A parked cleaning robot charges through two metal pads on its underside. Each pad needs a sprung counterpart in the station's ramp.
- Datum: the lower face of a boss under the ramp, about 5 mm across, with a pilot hole for a 2.2 mm screw. The part lies against it from below; y points the way the robot drives in.
- The parked pad's middle is at y = 38.3 mm, 22.7 mm above the datum. The pad is 14 mm square and slopes up 6° forward.
- The part comes up through a slot 9.2 mm wide, from y = 14 to 50 mm.
- A 1.5 mm lead comes from below and ends on the foot, behind the screw, at y = -3 mm.
- Current 1 A at 20 V; contact force at least 0.5 N.
- The pad slides on and off at every docking, and brush bristles sweep across.
- Damp from mopping. 400,000 a year.

One strip does everything: foot, spring and contact. It is phosphor bronze, 8 mm wide and 0.4 mm thick, which conducts well and stays springy; nickel protects it from damp.

The foot lies flat under the boss with a 2.5 mm hole. It runs on to y = -4 mm, where the lead is soldered to it. From y = 10.5 mm an arm climbs through the slot to a rounded crest under the pad's middle, then falls away again, at about 40° either way while the pad presses on it. With a slope on either side, pads slide over it both ways. A straight tail that ends just above the ramp under the pad would end about 5 mm above it when free, which is when the bristles sweep across. About 9 mm past the crest the tail therefore bends down further, to 70° when free, and runs on for 10 mm, so that it ends about 2 mm down in the slot. Whether bristles still catch on it is to be tested.

The long arm keeps the spring soft. From the boss's edge to the crest it gives about 0.27 N/mm, so 0.5 N takes 2 mm of travel. One degree less at the lower bend costs 0.5 mm of that, and the robot's stand may cost as much again. The crest therefore stands 3 mm higher when free, and then presses with about 0.8 N. Made to the shape that it has under the pad, the arm would press with only about 0.02 N, so the lower bend comes out of the die at 46.5°, not 40°. The program draws the strip free, as it leaves the die. At 0.8 N the stress beside the boss is only about 135 MPa.

Every bend has a 1.6 mm inside radius, four times the thickness. At 400,000 a year it comes off a progressive die.

The part in CadQuery (millimetres):

```python
"""Dock contact. The origin is on the boss"""

import math
import cadquery as cq

SMALL_CLEAR = 2.5
FLOOR = 9.5
CHARGE_PAD = (36, 128)
RAMP_ANGLE, RAMP_Z = 6, 18.3  # the robot's floor plane under its centre
CONTACT_SCREW_Y, CONTACT_SEAT, CONTACT_W, CONTACT_T, CONTACT_SLOPE = 88, 18.4, 8, 0.4, 40


def polar(r, angle, centre=(0, 0)):
    return (centre[0] + r * math.cos(math.radians(angle)), centre[1] + r * math.sin(math.radians(angle)))


def tan(angle):
    return math.tan(math.radians(angle))


def strip(points, thickness, radius, width):
    """A bent strip through the corners of its middle line, which is in (y, z); radius is inside the bends."""
    slopes = [math.degrees(math.atan2(b[1] - a[1], b[0] - a[0])) for a, b in zip(points, points[1:])]
    left, right, bends = [], [], []
    for point, before, after in zip(points, slopes[:1] + slopes, slopes + slopes[-1:]):
        reach = thickness / 2 / math.cos(math.radians(after - before) / 2)
        normal = (before + after) / 2 + 90
        left.append(polar(reach, normal, point))
        right.append(polar(-reach, normal, point))
        if point not in (points[0], points[-1]):
            inner, outer = (left[-1], right[-1]) if after > before else (right[-1], left[-1])
            bends += [(inner, radius), (outer, radius + thickness)]

    body = cq.Workplane("YZ").polyline(left + right[::-1]).close().extrude(width / 2, both=True)
    for (y, z), r in bends:
        body = body.edges("|X").edges(cq.selectors.NearestToPointSelector((0, y, z))).fillet(r)
    return body


DOCKED = cq.Location((0, 0, RAMP_Z), (1, 0, 0), RAMP_ANGLE)  # the robot's frame as it stands on the ramp
CONTACT_CREST = (DOCKED * cq.Location((0, CHARGE_PAD[1], FLOOR))).toTuple()[0]
CONTACT_BEND = 1.6
CONTACT_LIFT = 6.5  # degrees by which the free arm is steeper than under the pad; they raise the crest by 3
CONTACT_TAIL = (9, 10, 70)  # from the crest to the tail's bend, from there to its end, and the slope of that end


def contact_path():
    """A foot, an arm up through the ramp, a crest, and a tail down into the slot, as they leave the die.
    The robot's pad presses the crest down to (crest_y, crest_z)."""
    crest_y, crest_z = CONTACT_CREST[1] - CONTACT_SCREW_Y, CONTACT_CREST[2] - CONTACT_SEAT + 0.42
    knee = (crest_y - (crest_z + CONTACT_T / 2) / tan(CONTACT_SLOPE), -CONTACT_T / 2)
    crest = polar(math.dist(knee, (crest_y, crest_z)), CONTACT_SLOPE + CONTACT_LIFT, knee)
    run, end, slope = CONTACT_TAIL
    bend = polar(run, CONTACT_LIFT - CONTACT_SLOPE, crest)
    return [(-4, -CONTACT_T / 2), knee, crest, bend, polar(end, -slope, bend)]


contact = strip(contact_path(), CONTACT_T, CONTACT_BEND, CONTACT_W)
contact = contact.cut(cq.Workplane("XY").circle(SMALL_CLEAR / 2).extrude(-CONTACT_T))

result = contact
```
